Shaft of a servo motor, up to 5,250 rpm. Datum: the pulley's shoulder plane, z to the rear.

- Pulley, z = -40 to 0: 19 j6, key 6 x 6 x 30 flush with the tip, M6 end thread. Belt pull 700 N at z = -21.5.
- Collar bored 19.76, z = 0 to 13, pressed on from the front.
- Bearing 20 x 14, z = 13 to 27. It is already in its housing when the shaft enters it from behind.
- Brake hub, bore 25, z = 58 to 80, key 8 x 7 x 18, circlip in front; 10.2 N m.
- Rotor core with end plates, bore 26, z = 106 to 163, shrunk on from the rear.
- Bearing 17 x 12, z = 175 to 187, 180 N.
- Resolver rotor, bore 9.525, z = 194 to 220, held by an M8 x 1 nut and washer.
- Nothing beyond z = 233.
- 1,500 a year.

Parts come on from both ends, so the diameters rise from each tip to one 31 mm collar at z = 80 to 106. Its two faces are the shoulders for the brake hub and the rotor's front plate.

The front bearing must slip over the pulley's end and the collar's seat before it grips. That seat is therefore 19.8 mm, which still gives the collar 0.04 mm of press, and the bearing's journal is 20.01 mm.

The belt stresses the shaft most at the 19.4 mm grinding relief at the rear end of the front bearing's seat: 180 N x 156 mm = 28 N m, over 717 mm³, is 39 MPa. C45 carries that without hardening, even with a notch factor of two.

It is turned from bar on centres, the keyways are milled, and the seats are ground between the same centres, which keeps them in line. The front keyway runs out at the tip, so the key lies flush there. The core's seat is 26.05 mm.

CAD program (build123d, mm):

```python
"""Shaft."""

import math
from build123d import *

LEAD = 0.5
FRONT_BEARING, FRONT_BEARING_AT = (20, 28.6, 47, 14), 13  # 6204: bore, inner ring, outside, width
CLAMP_AT = FRONT_BEARING_AT + FRONT_BEARING[3]
REAR_BEARING, REAR_BEARING_AT = (17, 24.4, 40, 12), 175  # 6203
STACK_AT, SHEET_T, SHEETS = 109, 0.5, 102  # the stator's stack of sheets; the rotor core starts level with it and is as long
STACK_L = SHEETS * SHEET_T
CORE_BORE = 26
CORE_FIT = 0.05
BALANCE_T = 3
HUB_L = 22
HUB_AT = 58
RESOLVER_AT = 194
RESOLVER_L = 26
SHAFT_D, SHAFT_OUT, TIP_CHAMFER = 19, 40, 1
KEY, KEY_DEPTH, KEY_FIT = (6, 6, 30), 3.5, 0.02  # DIN 6885 AB, tight in an N9 keyway that runs out at the tip
KEY_AT = KEY[2] / 2 - SHAFT_OUT
END_THREAD, END_THREAD_L, END_HOLE_L, END_CENTRE = 6, 16, 21, 8  # DIN 332 D
HUB_SEAT = 25
HUB_PLAY = 0.02
HUB_KEY = (8, 7, 18)
HUB_KEY_DEPTH = 4
CLIP_GROOVE = 23.9
CLIP_SLOT = 1.3
BEARING_FIT = 0.01
COLLAR_SEAT = 19.8
STUB_D = 9.525
STUB_PLAY = 0.015
NUT_D = 8
SHAFT_END, REAR_CENTRE, RELIEF_W, RELIEF_H, THREAD_RELIEF = 232, 3, 2, 0.3, 6.5
THREAD_AT = RESOLVER_AT + RESOLVER_L - 1
SHAFT_STEPS = [  # diameter, and where it ends
    (SHAFT_D, 0),
    (COLLAR_SEAT, FRONT_BEARING_AT),
    (FRONT_BEARING[0] + BEARING_FIT, CLAMP_AT),
    (HUB_SEAT - HUB_PLAY, HUB_AT + HUB_L),
    (31, STACK_AT - BALANCE_T),
    (CORE_BORE + CORE_FIT, STACK_AT + STACK_L + BALANCE_T + 1),
    (22, REAR_BEARING_AT),
    (REAR_BEARING[0] + BEARING_FIT, REAR_BEARING_AT + REAR_BEARING[3]),
    (16, RESOLVER_AT),
    (STUB_D - STUB_PLAY, THREAD_AT),
    (NUT_D, SHAFT_END),
]
SHAFT_GROOVES = [  # diameter, start, width: grinding reliefs, circlip groove, thread relief
    (FRONT_BEARING[0] - 2 * RELIEF_H, CLAMP_AT - RELIEF_W, RELIEF_W),
    (CLIP_GROOVE, HUB_AT - CLIP_SLOT, CLIP_SLOT),
    (HUB_SEAT - 2 * RELIEF_H, HUB_AT + HUB_L - CLIP_SLOT, CLIP_SLOT),
    (CORE_BORE - 2 * RELIEF_H, STACK_AT - BALANCE_T, CLIP_SLOT),
    (REAR_BEARING[0] - 2 * RELIEF_H, REAR_BEARING_AT, RELIEF_W),
    (STUB_D - 2 * RELIEF_H, RESOLVER_AT, RELIEF_W),
    (THREAD_RELIEF, THREAD_AT, RELIEF_W),
]
PITCH = {3: 0.5, 4: 0.7, 6: 1}


def slope(angle):
    return math.tan(math.radians(angle))


def section(points):
    """A half section (radius, z), to be turned about z. A third number rounds that corner."""
    with BuildSketch(Plane.XZ) as half:
        Polygon(*[p[:2] for p in points], align=None)
        for r, z, radius in [p for p in points if len(p) == 3]:
            fillet(half.vertices().sort_by_distance((r, z, 0))[0], radius)
    return half.sketch


def ring_section(bore, outside, start, end, inner=0.0, outer=0.0):
    """The half section of a ring, with chamfers at its bore and at its rim."""
    a, b = bore / 2, outside / 2
    points = [(a, start + inner), (a + inner, start), (b - outer, start), (b, start + outer), (b, end - outer), (b - outer, end), (a + inner, end), (a, end - inner)]
    return section(list(dict.fromkeys(points)))


def blind_hole(d, depth, drill=None):
    """A hole that goes down from z = 0 and ends in the drill's point; a tapped one is d across to depth[0], and drilled to depth[1]."""
    (top, bottom), r = depth if drill else (depth, depth), (drill or d) / 2
    points = [(0, 0), (d / 2, 0), (d / 2, -top), (r, -top), (r, -bottom), (0, -bottom - r / slope(59))]
    with BuildPart() as hole:
        revolve(section(list(dict.fromkeys(points))), Axis.Z)
    return hole.part


def facing(spots, z, way=1):
    """Places on the face at z, which looks to the rear (1) or to the front (-1)."""
    return [Location((x, y, z), (0 if way > 0 else 180, 0, 0)) for x, y in spots]


def shaft_outline(steps):
    """The shaft's corners (radius, z) from tip to tail; each step has a chamfer on the side from which its part comes."""
    points, start, widest = [], -SHAFT_OUT, steps.index(max(steps))
    for k, (d, end) in enumerate(steps):
        r, c = d / 2, TIP_CHAMFER if k in (0, len(steps) - 1) else LEAD
        before, after = (steps[n][0] / 2 if 0 <= n < len(steps) else 0 for n in (k - 1, k + 1))
        points += [(r - c if r - before > 2 * c else before, start), (r, start + c)] if k <= widest else [(r, start)]
        points += [(r, end - c), (r - c if r - after > 2 * c else after, end)] if k >= widest else [(r, end)]
        start = end
    return list(dict.fromkeys(points))


KEY_FLOOR, HUB_KEY_FLOOR, HUB_KEY_AT = SHAFT_D / 2 - KEY_DEPTH, HUB_SEAT / 2 - HUB_KEY_DEPTH, HUB_AT + HUB_L / 2
KEYWAYS = [(KEY[0] - KEY_FIT, KEY[2] + 2 * KEY[0], KEY_FLOOR, KEY_AT - KEY[0]), (HUB_KEY[0] - KEY_FIT, HUB_KEY[2], HUB_KEY_FLOOR, HUB_KEY_AT)]  # width, length, floor, middle

with BuildPart() as shaft:
    revolve(section([(0, -SHAFT_OUT), *shaft_outline(SHAFT_STEPS), (0, SHAFT_END)]), Axis.Z)
    for d, start, width in SHAFT_GROOVES:
        revolve(ring_section(d, 2 * d, start, start + width), Axis.Z, mode=Mode.SUBTRACT)
    with Locations(*facing([(0, 0)], -SHAFT_OUT, -1)):
        add(blind_hole(END_THREAD, (END_THREAD_L + 1, END_HOLE_L), END_THREAD - PITCH[END_THREAD]), mode=Mode.SUBTRACT)
    for d, z, way in ((END_CENTRE, -SHAFT_OUT, 1), (REAR_CENTRE, SHAFT_END, -1)):  # 60 degree centres
        revolve(section([(0, z), (d / 2, z), (0, z + way * d / 2 / slope(30))]), Axis.Z, mode=Mode.SUBTRACT)
    for width, length, floor, middle in KEYWAYS:
        with BuildSketch(Plane((0, floor, middle), (0, 0, 1), (0, 1, 0))):
            SlotOverall(length, width)
        extrude(amount=width, mode=Mode.SUBTRACT)

result = shaft.part
```
